This is the frame of a hot-pluggable RJ45 transceiver; everything mounts on it. Millimetres: x from centre, y rearward from the cage stop, z up.

- Cage: tail 13.55 wide, z 2.9–11.45, to y 47.5; open below, 12.2 wide, over the last 10.4.
- Plug's passage: 12 wide, z 4.8–11.65; clip 6.6 wide to z 13.45, caught at y −14.5, 50 N outward.
- Jack insert: 11.7 wide above z 3.25, keel 8.7 wide above 2.05, seat y −7.25.
- Board: in through the nose, 11.4 wide, underside z 5.15; M1.6 screw at y 33.9.
- Lid: seam z 10.4; tongue under z 10.6 at y 1.7.
- Bail: 2.15 bores, axis y −19, z 2.1, swings 80°; posts 11.9 apart, click shut.
- Rocker: 1.5 trunnions, 6 overall, y −6, z 1.5, 90 N rearward; neck stops at z 1.35, y −16.
- Rocker's cover: 11.9 × 7.2 × 0.2, 1.7 holes at x ±4.4.

200,000 yearly.

So many interfaces in one piece, at this volume, point to hot-chamber zinc casting, tumbled and plated with nickel over copper. One slide forms the jack's tunnel; the tray opens upward.

The tray's floor is 0.7 thick. Ledges and a screw boss lift the board to z 5.15, with ramps because the board slides in from the front. In the nose's roof, two lips catch the plug's clip. At 25 N each and a 0.6 lever, a lip 2.0 deep and 0.65 thick sees about 35 MPa.

Both hinge stubs point to the same side, so the bail slides on in one move, and a groove in the outer stub takes an E-clip. Two keepers with beads stand between the bail's posts and click it shut.

The trunnion seats open downward, so the rocker drops in. Two 1.6 pegs go through the cover and are staked to 2.1 heads.

CAD program (FreeCAD, mm):

```python
"""Body."""

import FreeCAD as App
import Part
from FreeCAD import Vector
from math import cos, radians, sin, tan

DRAFT = 0.5
CORE_DRAFT = 1
POCKET_DRAFT = 2
EDGE_R = 0.3
INSIDE_R = 0.4
LEAN = tan(radians(DRAFT))
TAIL_W, TAIL_H, TAIL_L, BELLY = 13.5, 8.55, 47.5, 2.9
TAIL_TOP = BELLY + TAIL_H
FLOOR_T, FLOOR_END, OPEN_W = 0.7, TAIL_L - 10.4, 12.2  # open underneath for the host's connector
POST_L = 2.6
POST_Y = 2.5
BOARD_Z = BELLY + 2.25
NOSE_W, FRONT, CHIN, NOSE_TOP = 13.6, -16.5, 0.15, 14.1
CHIN_END, STEP_Y, SHOULDER_W, SHOULDER_CUT = -2.1, 17, 7.6, 1.1
TRAY_W, BRIDGE_END, BRIDGE_Z, SEAM = 11.8, 1.7, 10.6, 10.4
TAPER_Y, TIP_LOW, TIP_HIGH, LID_END, LID_END_Z = 43.8, 4.9, 10.1, 46.5, 9.35
WINDOW_Y, WINDOW_END, WINDOW_LOW, WINDOW_HIGH, TAB_FLARE = 6.2, 12.9, 6.2, 8.3, 0.85
LEDGE_X, LEDGE_RAMP, LEDGES = 5.15, 2, [(15, 20), (31, 36)]
SCREW_Y = 33.9
SCREW_HOLE = 1.8
SCREW_SEAT = 4.4
COUNTERBORE_D = 3.5
FLOOR_BOSS_D = 4.8
BOSS_RAMP = 0.4
JACK_W = 12
JACK_ROOF = 11.65
TUNNEL_FLOOR = 3.15
CLIP_W, CLIP_NECK, CLIP_ROOF, CATCH_Y, NOTCH_END = 6.6, 4.4, 13.45, -14.5, -10.9
PLUG_STOP = CATCH_Y + 6.05
INSERT_END = PLUG_STOP + 1.2
CHANNEL_W = 9
CHANNEL_LOW = 1.95
CHANNEL_FLOOR = 3
POCKET_END = PLUG_STOP + 2.4
HINGE_Y, HINGE_Z, KNUCKLE_R, BORE_D, SWING = -19, 2.1, 2.1, 2.15, 80
STUB_D, LUG_R = BORE_D - 0.15, TUNNEL_FLOOR - HINGE_Z
LEFT_LUG_X, LEFT_STUB_X, RIGHT_LUG, RIGHT_STUB_X, PRONG_W, PRONG_Y = -5.7, -3.8, (3.65, 5.2), 7.3, 1.2, -20.8
GROOVE_X = 6.3
GROOVE_D = 1.5
E_CLIP_T = 0.4
BAIL_FRONT = -1.5
SILL_LOW = 1.2
MOUTH_W = 11.9
KEEPER_X, KEEPER_L, KEEPER_LOW, KEEPER_TIP, KEEPER_TOP = (3.4, MOUTH_W / 2 - 0.1), 1.45, 11.85, 12.5, 13.2
BEAD_Y, BEAD_R, BEAD_H, BEAD_BITE = -17.4, 0.5, 0.8, 0.11  # the bail's posts spring over these beads with 4 to 5 N on the grips
BEAD_X = MOUTH_W / 2 + BEAD_BITE - BEAD_R
PIVOT_Y = -6
PIVOT_Z = 1.5
SEAT_D = 1.6
ROCKER_W = 4
TRUNNION_L = 6
ROCKER_PLAY = 0.1
NECK = (-3.5, -2.6)
NECK_HIGH = -0.15
CEILING = 2.45
FRONT_WALL = 1
ROCKER_END = POST_Y + POST_L + 0.3 - PIVOT_Y
PLATE_W, PLATE_L, PLATE_T, PLATE_Z = 11.9, 7.2, 0.2, PIVOT_Z - SEAT_D / 2
PEG_X, PEG_D, PEG_RIM, PEG_HEAD_T = 4.4, 1.6, 0.25, 0.3

X_AXIS, Y_AXIS, Z_AXIS = Vector(1, 0, 0), Vector(0, 1, 0), Vector(0, 0, 1)


def side(points, x0, x1):
    """A side view of (y, z) points, extruded from x0 to x1."""
    wire = Part.makePolygon([Vector(x0, y, z) for y, z in points + points[:1]])
    return Part.Face(wire).extrude(Vector(x1 - x0, 0, 0))


def section(points, y0, y1):
    """A cross-section of (x, z) points, extruded from y0 to y1."""
    wire = Part.makePolygon([Vector(x, y0, z) for x, z in points + points[:1]])
    return Part.Face(wire).extrude(Vector(0, y1 - y0, 0))


def parallel(edge, axis):
    """Whether a straight edge runs along an axis."""
    return abs(edge.tangentAt(edge.FirstParameter).dot(axis)) > 0.999999


def block(x0, x1, y0, y1, z, height, taper=0):
    """A block that rises from a rectangle between two pairs of bounds."""
    if not taper:
        return Part.makeBox(x1 - x0, y1 - y0, height, Vector(x0, y0, z))
    inset, top = height * tan(radians(taper)), z + height
    across = section([(x0, z), (x1, z), (x1 - inset, top), (x0 + inset, top)], y0, y1)
    return across.common(side([(y0, z), (y1, z), (y1 - inset, top), (y0 + inset, top)], x0, x1))


def trough(start, end, low, high, width, draft):
    """A channel along the body, as wide as given at the bottom, with walls that lean out by the draft."""
    spread = (high - low) * tan(radians(draft))
    return section([(-width / 2, low), (width / 2, low), (width / 2 + spread, high), (-width / 2 - spread, high)], start, end)


def swung(y, z):
    """Where a point of the bail lies when the bail is open."""
    a = radians(SWING)
    return HINGE_Y + y * cos(a) - z * sin(a), HINGE_Z + y * sin(a) + z * cos(a)


# The joint between body and lid, front to rear
seam = [(BRIDGE_END, SEAM), (WINDOW_Y - TAB_FLARE, SEAM), (WINDOW_Y, WINDOW_HIGH), (WINDOW_END, WINDOW_HIGH),
        (WINDOW_END + TAB_FLARE, SEAM), (TAPER_Y, SEAM), (LID_END, LID_END_Z)]

UNDERSIDE = [(CHIN_END + 0.3, HINGE_Z), (CHIN_END + 0.5, BELLY - 0.3), (-SHOULDER_CUT, BELLY), (TAPER_Y, BELLY), (TAIL_L, TIP_LOW)]
LID_END_TOP = TIP_HIGH + (TAIL_TOP - TIP_HIGH) * (TAIL_L - LID_END) / (TAIL_L - TAPER_Y)


def mouth(y, width, low, high, radius):
    """An upright rectangular wire with round corners."""
    corners = [Vector(-width / 2, y, low), Vector(width / 2, y, low), Vector(width / 2, y, high), Vector(-width / 2, y, high)]
    edges = []
    for i, corner in enumerate(corners):
        following = corners[(i + 1) % 4]
        back = (corners[i - 1] - corner).normalize() * radius
        ahead = (following - corner).normalize() * radius
        middle = corner + (back + ahead) * (1 - cos(radians(45)))
        edges.append(Part.Arc(corner + back, middle, corner + ahead).toShape())
        edges.append(Part.LineSegment(corner + ahead, following - ahead).toShape())
    return Part.Wire(edges)


def tunnel():
    """The hollow of the nose: the insert's seat and keel, the plug's room, the clip's channel and the way under the bridge."""
    rise = (BRIDGE_END - FRONT) * LEAN
    floor = BELLY + FLOOR_T - rise
    hollows = []
    for width, low, high, end in ((JACK_W, TUNNEL_FLOOR, JACK_ROOF, INSERT_END), (CHANNEL_W, CHANNEL_LOW, JACK_ROOF, INSERT_END),
                                  (CHANNEL_W, CHANNEL_FLOOR, JACK_ROOF, CHIN_END), (CLIP_W, floor, CLIP_ROOF, POCKET_END),
                                  (JACK_W, floor, BRIDGE_Z + rise, BRIDGE_END)):
        inset = (end - FRONT) * LEAN
        hollows.append(Part.makeLoft(
            [mouth(FRONT, width, low, high, INSIDE_R),
             mouth(end, width - 2 * inset, low + inset, high - inset, INSIDE_R - inset)], True, True))
    return hollows[0].multiFuse(hollows[1:])


sill_edge, post_edge = swung(-(KNUCKLE_R**2 - SILL_LOW**2) ** 0.5, SILL_LOW), swung(BAIL_FRONT, SILL_LOW)

# Outside: the side view, cut to a drafted section that steps in behind the grounding fingers
body = side(
    [(FRONT, CHIN), (CHIN_END, CHIN), *UNDERSIDE, (TAIL_L - 0.1, TIP_HIGH), (LID_END, LID_END_TOP), *seam[:2:-1],
     (WINDOW_END - 0.05, WINDOW_LOW), (WINDOW_Y + 0.05, WINDOW_LOW), *seam[2::-1], (BRIDGE_END, TAIL_TOP),
     (0, TAIL_TOP), (-0.1, NOSE_TOP), (FRONT, NOSE_TOP)],
    -NOSE_W, NOSE_W)
for width, start, end in (NOSE_W, FRONT, STEP_Y), (TAIL_W, STEP_Y, TAIL_L):
    flank = section(
        [(width / 2 - HINGE_Z * LEAN, 0), (NOSE_W, 0), (NOSE_W, NOSE_TOP),
         (width / 2 - (NOSE_TOP - HINGE_Z) * LEAN, NOSE_TOP), (width / 2, HINGE_Z)],
        start, end)
    body = body.cut(flank).cut(flank.mirror(Vector(0, 0, 0), X_AXIS))
corner = Part.makePolygon(
    [Vector(x, y, TAIL_TOP) for x, y in ((SHOULDER_W / 2, 0), (NOSE_W / 2, -SHOULDER_CUT), (NOSE_W / 2, 1), (SHOULDER_W / 2, 1),
                                         (SHOULDER_W / 2, 0))])
shoulder_h = NOSE_TOP - TAIL_TOP + 1
shoulder = Part.Face(corner).extrude(Vector(0, -0.15 * shoulder_h, shoulder_h))
body = body.cut(shoulder).cut(shoulder.mirror(Vector(0, 0, 0), X_AXIS)).removeSplitter()
body = body.makeFillet(EDGE_R, [e for e in body.Edges if parallel(e, Y_AXIS) and e.CenterOfMass.z > SEAM + 0.5])

# Jack: the tunnel, and the notch whose two lips catch the plug's clip
body = (
    body.cut(tunnel())
    .cut(block(-CLIP_W / 2 + 0.06, CLIP_W / 2 - 0.06, CATCH_Y, NOTCH_END, NOSE_TOP - 1, 1))
    .cut(block(-CLIP_NECK / 2, CLIP_NECK / 2, FRONT, CATCH_Y, NOSE_TOP - 1, 1))
)

# Two keepers that stand behind the bail's grips, each with a bead on its outer side
for x in KEEPER_X[0], -KEEPER_X[1]:
    body = body.fuse(side(
        [(FRONT, KEEPER_TOP), (FRONT - KEEPER_L, KEEPER_TIP), (FRONT - KEEPER_L, KEEPER_LOW), (FRONT, KEEPER_LOW)],
        x, x + KEEPER_X[1] - KEEPER_X[0]))
for x in -BEAD_X, BEAD_X:
    body = body.fuse(Part.makeCylinder(BEAD_R, BEAD_H, Vector(x, BEAD_Y, KEEPER_LOW)))

# Tray, and the open end that takes the host's connector
tray = trough(BRIDGE_END, FLOOR_END, BELLY + FLOOR_T, BELLY + FLOOR_T + TAIL_H, TRAY_W, CORE_DRAFT)
body = body.cut(tray.makeFillet(
    INSIDE_R, [e for e in tray.Edges if parallel(e, Y_AXIS) and e.CenterOfMass.z < BELLY + FLOOR_T + 0.01]))
for start, end, top in (FLOOR_END, LID_END, SEAM), (LID_END, TAIL_L, LID_END_Z):
    body = body.cut(trough(start, end, BELLY, top, OPEN_W, -CORE_DRAFT))

# Ledges and screw boss under the board, ramped for it to slide over
for start, end in LEDGES:
    body = body.fuse(side(
        [(start - LEDGE_RAMP, BELLY + FLOOR_T), (end + 0.1, BELLY + FLOOR_T), (end, BOARD_Z), (start, BOARD_Z)],
        -OPEN_W / 2, OPEN_W / 2))
ledge_gap = 2 * LEDGE_X - 2 * (BOARD_Z - BELLY - FLOOR_T) * tan(radians(POCKET_DRAFT))
body = body.cut(trough(BRIDGE_END, FLOOR_END, BELLY + FLOOR_T, BOARD_Z, ledge_gap, POCKET_DRAFT))
boss = Part.Face(Part.makePolygon(
    [Vector(x, SCREW_Y, z) for x, z in (
        (0, BELLY), (FLOOR_BOSS_D / 2 + 0.1, BELLY),
        (FLOOR_BOSS_D / 2 + 0.1 * BOSS_RAMP / (BOARD_Z - BELLY), BOARD_Z - BOSS_RAMP),
        (FLOOR_BOSS_D / 2 - BOSS_RAMP, BOARD_Z), (0, BOARD_Z), (0, BELLY))]
)).revolve(Vector(0, SCREW_Y, 0), Z_AXIS, 360)
body = (
    body.fuse(boss)
    .cut(Part.makeCylinder(COUNTERBORE_D / 2, SCREW_SEAT - BELLY, Vector(0, SCREW_Y, BELLY)))
    .cut(Part.makeCylinder(SCREW_HOLE / 2, BOARD_Z, Vector(0, SCREW_Y, BELLY)))
)

# Under the nose: the rocker's channel, slot and seats, the notch whose roof stops its neck, and the plate's recess
half = ROCKER_W / 2 + ROCKER_PLAY + 0.05
neck_x, neck_end = NECK[0] - 2 * ROCKER_PLAY, PIVOT_Y - PLATE_L / 2 - 1
recess = block(-(PLATE_W + 0.3) / 2, (PLATE_W + 0.3) / 2, PIVOT_Y - PLATE_L / 2 - 0.15, PIVOT_Y + PLATE_L / 2 + 1.15, CHIN, PLATE_Z - CHIN)
recess = recess.makeFillet(0.5, [e for e in recess.Edges if parallel(e, Z_AXIS)])
seat_x = TRUNNION_L / 2 + 2 * ROCKER_PLAY
seat_front, seat_rear = PIVOT_Y - SEAT_D / 2, PIVOT_Y + SEAT_D / 2
seat_roof = Part.Arc(Vector(-seat_x, seat_front, PIVOT_Z), Vector(-seat_x, PIVOT_Y, PIVOT_Z + SEAT_D / 2),
                     Vector(-seat_x, seat_rear, PIVOT_Z)).toShape()
seat_walls = Part.makePolygon([Vector(-seat_x, seat_rear, PIVOT_Z), Vector(-seat_x, seat_rear, CHIN),
                               Vector(-seat_x, seat_front, CHIN), Vector(-seat_x, seat_front, PIVOT_Z)])
seats = Part.Face(Part.Wire([seat_roof] + seat_walls.Edges)).extrude(Vector(2 * seat_x, 0, 0))
body = (
    body.cut(block(-half, half, FRONT + FRONT_WALL, 0, CHIN, CEILING - CHIN, CORE_DRAFT))
    .cut(block(neck_x, half, FRONT + FRONT_WALL, neck_end, CHIN, CEILING - CHIN, CORE_DRAFT))
    .cut(block(-half, half, PIVOT_Y + 1, PIVOT_Y + ROCKER_END + 0.3, CHIN, BELLY + FLOOR_T, CORE_DRAFT))
    .cut(block(NECK[0] - ROCKER_PLAY, NECK[1] + ROCKER_PLAY, FRONT, FRONT + 2 * FRONT_WALL, CHIN, PIVOT_Z + NECK_HIGH - CHIN))
    .cut(recess)
    .cut(seats)
)

# Two pegs down through the plate, each end staked into a head
for diameter, top, length in (PEG_D, PLATE_Z, PLATE_T), (PEG_D + 2 * PEG_RIM, PLATE_Z - PLATE_T, PEG_HEAD_T):
    for x in -PEG_X, PEG_X:
        body = body.fuse(Part.makeCylinder(diameter / 2, length, Vector(x, PIVOT_Y, top - length)))

# Hinge lugs, on whose front faces the open bail lands; the prong under its sill; two stubs that both point to +x
for (left, right), edge in ((-NOSE_W / 2 + 0.05, LEFT_LUG_X), post_edge), (RIGHT_LUG, sill_edge):
    lug = side(
        [(FRONT, CHIN), (FRONT, TUNNEL_FLOOR), (HINGE_Y - LUG_R / 2, TUNNEL_FLOOR), swung(0, SILL_LOW), edge, (edge[0], CHIN)],
        left, right)
    lug = lug.makeFillet(EDGE_R, [
        e for e in lug.Edges
        if parallel(e, X_AXIS) and e.CenterOfMass.y < HINGE_Y and not CHIN + 0.01 < e.CenterOfMass.z < TUNNEL_FLOOR - 0.01])
    body = body.fuse(lug)
body = body.fuse(side(
    [(PRONG_Y, 0), (HINGE_Y, 0), (HINGE_Y + 1, CHIN), sill_edge, (PRONG_Y, sill_edge[1])],
    RIGHT_LUG[0], RIGHT_LUG[0] + PRONG_W))
for diameter, start, end in ((STUB_D, LEFT_LUG_X, LEFT_STUB_X), (STUB_D, RIGHT_LUG[1], GROOVE_X), (GROOVE_D, GROOVE_X, RIGHT_STUB_X),
                             (STUB_D, GROOVE_X + E_CLIP_T + 0.05, RIGHT_STUB_X)):
    body = body.fuse(Part.makeCylinder(diameter / 2, end - start, Vector(start, HINGE_Y, HINGE_Z), X_AXIS))
body = body.removeSplitter()
body = body.makeFillet(0.15, [e for e in body.Edges if e.CenterOfMass.x > RIGHT_STUB_X - 0.01])
# lug and stub are stepped down in front of the keel's channel
body = body.cut(block(-CHANNEL_W / 2, CHANNEL_W / 2, PRONG_Y, FRONT, CHANNEL_LOW, KNUCKLE_R))

result = body.removeSplitter()
Part.show(result)
```
